The knee of a wearable chair is held against bending by a toothed wheel, fixed to a plate with four 6.6 mm holes on a 23.5 mm radius at 0, 90, 180 and 270°, and centred on a 12 mm pin. From that plate's face, a bush end runs at 16.1 mm and a 12 mm wide pawl lies between 4 and 16 mm; its pivot is 52 mm from the axis at 7°, its 1.55 mm radius nose is 34 mm from the pivot, and one tooth gap must be centred at 47.1°. The wheel must hold 120 N m, about 3.6 kN on the pawl, in 9° steps, and also hold an 8 mm stop dowel at 21 mm radius and 225° that may take 5.7 kN. It works open, indoors; ten are needed a year.

Steps of 9° mean 40 teeth. The pawl nose settles 33.9 mm from the axis, so the tips stand at 35.5 mm and the round gullets have a 1.6 mm radius, just larger than the nose.

One tooth carries everything. It is about 1.6 mm thick at the nose's height and 11 mm wide: 3,600 / (1.6 × 11) = 205 MPa in shear. That, and the sliding nose, call for 42CrMo4 with hardened teeth. I turn the blank, mill the teeth, harden them, and grind the pin's bore.

The wheel is 16 mm thick, leaving 0.1 mm to the bush. Its first 5 mm is a plain 60 mm boss, which the pawl clears. The four fixing holes are tapped M6, and the dowel is pressed through the full thickness. Three 15 mm holes lighten the web and leave at least 3.5 mm of metal around them.

The model, in CadQuery:

```python
"""Ratchet wheel."""

import math
import cadquery as cq

SHANK_LEAN, THIGH_LEAN = 20, 31
KNEE_RAKE = 23  # the knee plates lean forward from the shank's shell
PLATE = 5
LEAD_IN = 0.3
PRESS = 0.02
STOP_PIN_D = 8
SHANK_HALF = 53
RATCHET_X = (SHANK_HALF + PLATE, 74)
RATCHET_BOSS, RATCHET_BOSS_D = 5, 60
TEETH, TIP_R, GULLET_AT, GULLET_R, TOOTH_LAND = 40, 35.5, 33.9, 1.6, 0.6  # round gullets
RATCHET_BOLT_R = 23.5
RATCHET_HOLE_R, RATCHET_HOLE_D = 19, 15  # they lighten the wheel
KNEE_PIN_D = 12
KNEE_STOP_R = 21
KNEE_STOP_ANGLE = 225
PAWL_R = 52
PAWL_ANGLE = -27
PAWL_LENGTH = 34


def sin(angle):
    return math.sin(math.radians(angle))


def cos(angle):
    return math.cos(math.radians(angle))


def polar(radius, angle):
    """(u, v) at that angle from v toward u."""
    return radius * sin(angle), radius * cos(angle)


def corner(a, b, opposite):
    """The angle between the sides a and b of a triangle."""
    return math.degrees(math.acos((a * a + b * b - opposite * opposite) / (2 * a * b)))


NOSE_ANGLE = PAWL_ANGLE + corner(PAWL_R, GULLET_AT, PAWL_LENGTH)
GULLET_PHASE = NOSE_ANGLE + THIGH_LEAN - SHANK_LEAN + KNEE_RAKE
RATCHET_BOLTS = [polar(RATCHET_BOLT_R, angle) for angle in (0, 90, 180, 270)]
RATCHET_HOLES = [polar(RATCHET_HOLE_R, KNEE_STOP_ANGLE - angle) for angle in (90, 180, 270)]
KNEE_STOP = polar(KNEE_STOP_R, KNEE_STOP_ANGLE)


def seat_hole(body, diameter, place):
    """A reamed or bored hole with a lead-in, from the wheel's inner side."""
    return (
        body.faces("<Z")
        .workplane(origin=(*place, 0))
        .cskHole(diameter, diameter + 2 * LEAD_IN, 90)
    )


def tooth(k):
    """Tooth k: the tip and the foot of its steep face, the gullet's middle, the foot of the next tooth's back, the start of that tooth's land."""
    gullet = GULLET_PHASE - k * 360 / TEETH
    centre = cq.Vector(*polar(GULLET_AT, gullet))
    out, back = cq.Vector(*polar(1, gullet)), cq.Vector(*polar(1, gullet + 90))
    face = math.degrees(math.asin(GULLET_R / TIP_R))
    tip = cq.Vector(*polar(TIP_R, gullet + face))
    land = cq.Vector(*polar(TIP_R, gullet - 360 / TEETH + face + math.degrees(TOOTH_LAND / TIP_R)))
    run = land - centre
    heading = math.degrees(math.atan2(run.x, run.y))
    ramp = centre + cq.Vector(*polar(GULLET_R, heading - math.degrees(math.acos(GULLET_R / run.Length))))
    return tip, centre + back * GULLET_R, centre - out * GULLET_R, ramp, land


def ratchet_outline():
    start = tooth(0)[0]
    outline = cq.Workplane("XY").moveTo(start.x, start.y)
    for k in range(TEETH):
        tip, foot, gullet, ramp, land = tooth(k)
        outline = (
            outline.lineTo(foot.x, foot.y)
            .threePointArc((gullet.x, gullet.y), (ramp.x, ramp.y))
            .lineTo(land.x, land.y)
        )
        if k < TEETH - 1:
            following = tooth(k + 1)[0]
            outline = outline.lineTo(following.x, following.y)
    return outline.close()


def ratchet_blank():
    """The wheel before its teeth are cut."""
    boss, rim, width = RATCHET_BOSS_D / 2, TIP_R + 0.3, RATCHET_X[1] - RATCHET_X[0]
    return (
        cq.Workplane("XZ")
        .moveTo(0, 0)
        .lineTo(boss, 0)
        .lineTo(boss, RATCHET_BOSS - 1)
        .tangentArcPoint((boss + 1, RATCHET_BOSS), relative=False)
        .lineTo(rim, RATCHET_BOSS)
        .lineTo(rim, width)
        .lineTo(0, width)
        .close()
        .revolve(360, (0, 0), (0, 1))
    )


wheel = ratchet_blank().intersect(ratchet_outline().extrude(RATCHET_X[1], both=True))
wheel = seat_hole(wheel, KNEE_PIN_D, (0, 0))
wheel = seat_hole(wheel, STOP_PIN_D - PRESS, KNEE_STOP)
wheel = (
    wheel.faces(">Z")
    .workplane(origin=(0, 0, 0))
    .pushPoints(RATCHET_BOLTS)
    .hole(6)
    .faces(">Z")
    .workplane(origin=(0, 0, 0))
    .pushPoints(RATCHET_HOLES)
    .hole(RATCHET_HOLE_D)
)

result = wheel
```
